The hinge of a switch blade carries 250 A through its rubbing faces, so they need steady pressure. This part supplies it, one on each side of the hinge.
- Stack: a 3 mm copper blade between two 2.5 mm copper cheeks with 20 mm round pads, on an M6 screw.
- Outside it sits a 10 mm screw head on one side, and a 12 mm washer with two nuts on the other.
- Press with about 400 N, spread toward the rim of the pads, and keep pressing as the copper wears.
- A fitter must be able to set the force with a spanner alone; the thread's pitch is 1 mm.
- Height: up to 2.5 mm each.
- 60,000 a year, indoors.

A shallow dome presses with its rim and gives as it flattens, so it is washer and spring in one. At 18 mm across it bears near the edge of the 20 mm pad, and its 6.4 mm hole clears the screw.

I make it from 0.8 mm C75S, domed until it stands about 1.24 mm high at the hole. Squeezed by 0.2 mm it should give about 400 N, which a test must confirm. That point is easy to find with a spanner: tighten until both domes lie flat, then back off half a turn. The half turn frees 0.5 mm, shared by two washers, and leaves each a little under half flattened.

So slight a crown would spring back out of hard strip. It is therefore blanked and domed soft, then hardened, and tempered between crowned plates. Zinc flake avoids the embrittlement that electroplating can bring.

The model, in CadQuery:

```python
"""Spherical washer."""

import cadquery as cq

DOME_D, DOME_HOLE, DOME_T, DOME_H = 18, 6.4, 0.8, 1.3


def dome(inset):
    """The ball that bounds the spherical washer outside (inset 0) or inside (inset DOME_T)."""
    rise = DOME_H - DOME_T
    radius = (rise**2 + (DOME_D / 2) ** 2) / (2 * rise)
    return cq.Workplane("XY", origin=(0, 0, rise - radius)).sphere(radius + DOME_T - inset)


result = (
    cq.Workplane("XY")
    .circle(DOME_D / 2)
    .circle(DOME_HOLE / 2)
    .extrude(DOME_H)
    .intersect(dome(0))
    .cut(dome(DOME_T))
)
```
